- Clamps a pocket clip's tongue inside the closed end of a pencil cap, and sets how deep the plastic insert under the tongue can go.
- Datum: the tongue's rear face, z = 0. The tongue is 4.4 mm wide, with a 2.2 mm hole on the axis.
- An M2 × 0.4 screw comes through from the front and stands out 1.84 mm.
- The cap's closed end lies at z = 2.37, flat inside, with a corner radius of 1.2 mm. Its inside is 7.7 mm across at z = 0 and about 7.1 mm near the end.
- Lifting the clip puts about 48 N mm on the joint.
- It is dropped in through the cap's open mouth; no tool reaches it afterwards. 100,000 a year.

With no tool access, the piece has to find its own place. A round nut of 7 mm drops down the cap, and a 1 mm chamfer on its rear edge seats it in the rounded corner. It does so only with the chamfer toward the closed end, and a loose drop doesn't ensure that: the nut is 7.1 mm across its corners, the cap 7.7 mm or more on the way down, so it can turn over. The wrong way up, its sharp edge rests on the corner radius, the nut stands about 0.55 mm too high and the tongue can't enter. So set the nut, chamfer up, on a standing pin with a shoulder and a 1.5 mm tip, lower the cap over it to the closed end, turn both over and draw the pin out.

It is 2.37 mm long, which fills the space between tongue and closed end, so pressing the insert home stops at the right depth. The screw engages 1.84 mm, or 4.6 threads. The clip's 48 N mm, taken over the nut's 3.5 mm radius, pulls on the screw with only about 14 N.

Brass C360 suits turning, drilling and tapping from bar in one run. The nut has no key against turning: the insert must be held down firmly while the screw is driven, so that friction at tongue and cap holds the nut.

The model, in FreeCAD:

```python
"""Clip nut."""

import math
import FreeCAD as App
import Part
from FreeCAD import Vector

CAP_AT = 68
CAP_L = 54.5
CAP_T = 0.4
CLIP_AT = 97.4
CLIP_OUT = 8.3
CLIP_TILT = 2
CLIP_T = 0.46
ARM_L = 8.5
BOW_R = 60
BOW = 5
ROOT_L = 7
KNEE_R = 1.4


def heading(degrees):
    """A unit step toward the crown (Y), leaning toward the axis (X is the radius)."""
    a = math.radians(degrees)
    return Vector(-math.sin(a), math.cos(a), 0)


KNEE_END = (Vector(CLIP_OUT, CLIP_AT, 0) + heading(CLIP_TILT) * ARM_L + (heading(CLIP_TILT + 90) - heading(CLIP_TILT + BOW + 90)) * (BOW_R + CLIP_T)
            + heading(CLIP_TILT + BOW) * ROOT_L + (heading(CLIP_TILT + BOW + 90) - heading(180)) * (KNEE_R + CLIP_T))
NUT_AT = KNEE_END.y
SCREW_D = 2
NUT_D, NUT_EDGE, NUT_L = 7, 1, CAP_AT + CAP_L - CAP_T - NUT_AT

nut = Part.makeCylinder(NUT_D / 2, NUT_L)
top_edges = [e for e in nut.Edges if e.BoundBox.ZMin > NUT_L / 2]
nut = nut.makeChamfer(NUT_EDGE, top_edges)
nut = nut.cut(Part.makeCylinder(SCREW_D / 2, NUT_L))

result = nut
Part.show(result)
```
